- Passes a finger's push through a drone's top shell to a switch on the board below.
- Datum: the switch's axis, z = 0 on the board's top.
- Switch button: Ø1.8 mm, top at z = 1.5, travel 0.25 mm, 1.6 N; its own dome returns it. The switch's cover around it is at z = 1.1.
- Shell: 1.05 mm thick, with an upright 7.3 mm hole on the axis. Its outer face is at z = 10.6 there and slopes 20° down toward the tail.
- The key must be easy to find by touch, must not fall out, and goes in from below before the shell is closed.
- Fingertip loads, outdoors.
- 500,000 a year.

The switch brings its own spring, so the key can be a rigid PC-ABS moulding with no flexing arm to tire.

Its head is 7 mm across, 0.15 mm clear of the hole all round, and its face slopes 20° with the shell. It stands 0.5 mm proud. After the 0.25 mm stroke it is still above the skin, so the finger does not bottom on the shell first.

A flange 9 mm across and 0.9 mm thick sits 0.3 mm under the shell and keeps the key in. The mould parts at this flange.

A stem about 9 mm long reaches the switch. It is 2.4 mm across at the foot and tapers by 1° a side for the draw. A cup in the foot, 0.1 mm deep, centres it on the 1.8 mm button. It can't be much deeper, as the pressed foot comes within 0.05 mm of the switch's cover. The key can rise up to 0.3 mm before its flange meets the shell, so a shake can lift the foot out of centre. It then strays by about 0.6 mm at most, which keeps its middle over the button, and the key still works. The head is hollowed to 5 mm around the stem, which avoids a lump as thick as the whole head. The stem's root, 2.7 mm thick behind a 1.1 mm face, can still leave a shallow sink mark in the middle of the face; a fine texture there will mask it.

The model, in build123d:

```python
"""Power key. Rigid, with a cupped foot on the switch's button; the switch's dome brings it back."""

import math
from bisect import bisect
from build123d import *

WALL = 0.9
SHELL_WALL = 1.05
TAIL = 121
TOP_ROWS = [(0.5, 33.5, 14, 32), (1.5, 35, 14, 33), (4.5, 36.1, 14, 33.5), (12, 36.6, 14.5, 33), (28, 36.6, 16.5, 31), (50, 35.8, 17, 28), (75, 34, 16.5, 24.5), (92, 31.8, 16, 22), (104, 29, 15.5, 20.6), (114, 25.4, 15.5, 19.5), (119.5, 22.9, 15.5, 18.3), (TAIL, 21.4, 15.2, 17.2)]
KEY_AT, KEY_D, KEY_SLOPE, KEY_PROUD = (0, 111), 7, 20, 0.5  # power key
BOARD = 0.8
MAIN_Z = 15.2
SWITCH_H = 1.5
BUTTON_D = 1.8
FACING = Plane((0, 0, 0), (1, 0, 0), (0, -1, 0))


def slope(degrees):
    return math.tan(math.radians(degrees))


def fitted(corners):
    """Each corner's point, the ways to its neighbours, and its radius, made smaller where a side is too short for it."""
    points, count = [Vector(c[0], c[1]) for c in corners], len(corners)
    ways = [((points[k - 1] - p).normalized(), (points[(k + 1) % count] - p).normalized()) for k, p in enumerate(points)]
    tangents = [slope(u.get_angle(v) / 2) for u, v in ways]
    backs = [(c[2] if len(c) > 2 else 0) / t for c, t in zip(corners, tangents)]
    shares = [min(1, 0.94 * (points[(k + 1) % count] - points[k]).length / (backs[k] + backs[(k + 1) % count] + 1e-9)) for k in range(count)]
    return [(p, u, v, b * t * min(shares[k - 1], shares[k]), t) for k, (p, (u, v), b, t) in enumerate(zip(points, ways, backs, tangents))]


def outline(corners, place=Vector):
    """A closed wire of lines and arcs."""
    edges, ends, at = [], [], lambda p: place(p.X, p.Y)
    for p, u, v, radius, tangent in fitted(corners):
        a, b = p + u * (radius / tangent), p + v * (radius / tangent)
        ends.append((a, p + (u + v).normalized() * (radius * (math.hypot(1, 1 / tangent) - 1)) if radius else None, b))
    for k, (a, middle, b) in enumerate(ends):
        if middle is not None:
            edges.append(Edge.make_three_point_arc(at(a), at(middle), at(b)))
        edges.append(Edge.make_line(at(b), at(ends[(k + 1) % len(ends)][0])))
    return Wire(edges)


def sketch(corners, height=0, plane=Plane.XY):
    return Face(outline(corners, lambda a, b: plane.from_local_coords((a, b, height))))


def block(x0, x1, y0, y1, z0, z1):
    return Solid.make_box(x1 - x0, y1 - y0, z1 - z0, Plane((x0, y0, z0)))


def profile(corners):
    """Half of a round piece's section, in (radius, z)."""
    return sketch(corners, 0, FACING)


def turned(corners, angle=360, middle=0):
    return Rot(0, 0, middle - angle / 2 if angle < 360 else 0) * Solid.revolve(profile(corners), angle, Axis.Z)


def peg(x, y, start, end, d, draft=0):
    """A pin along z, d across at its end and thicker toward its start."""
    return Pos(x, y) * turned([(0, start), (d / 2 + abs(end - start) * slope(draft), start), (d / 2, end), (0, end)])


def between(rows, station):
    """The row at that station, on curves that pass through the given rows and never overshoot them."""
    k = min(max(bisect([r[0] for r in rows], station) - 1, 0), len(rows) - 2)
    rate = lambda i, j: (rows[i + 1][j] - rows[i][j]) / (rows[i + 1][0] - rows[i][0])
    eased = lambda p, q: 2 * p * q / (p + q) if p * q > 0 else 0
    lean = lambda i, j: eased(rate(max(i - 1, 0), j), rate(min(i, len(rows) - 2), j))
    h = rows[k + 1][0] - rows[k][0]
    t = (station - rows[k][0]) / h
    return (station, *((1 + 2 * t) * (1 - t) ** 2 * rows[k][j] + t * (1 - t) ** 2 * h * lean(k, j) + t * t * (3 - 2 * t) * rows[k + 1][j] + t * t * (t - 1) * h * lean(k + 1, j) for j in range(1, len(rows[0]))))


def cut(*solids):
    add(list(solids), mode=Mode.SUBTRACT)


def key_face():
    return Pos(0, 0, between(TOP_ROWS, KEY_AT[1])[1] - MAIN_Z - BOARD + KEY_PROUD) * Rot(-KEY_SLOPE, 0, 0)


flange = -KEY_PROUD - SHELL_WALL - 0.3
with BuildPart() as key:
    add(peg(0, 0, 0, 20, KEY_D) & key_face() * block(-9, 9, -9, 9, flange - 0.1, 0))
    add(peg(0, 0, 0, 20, KEY_D + 2) & key_face() * block(-9, 9, -9, 9, flange - WALL, flange))
    cut(peg(0, 0, 0, 20, KEY_D - 2 * WALL - 0.2) & key_face() * block(-9, 9, -9, 9, -9, -1.1))
    add(peg(0, 0, key_face().position.Z - 0.6, SWITCH_H - 0.1, 2.4, 1))
    cut(turned([(0, SWITCH_H), (BUTTON_D / 2, SWITCH_H), (BUTTON_D / 2 + 0.2, SWITCH_H - 0.2), (0, SWITCH_H - 0.2)]))

result = key.part
```
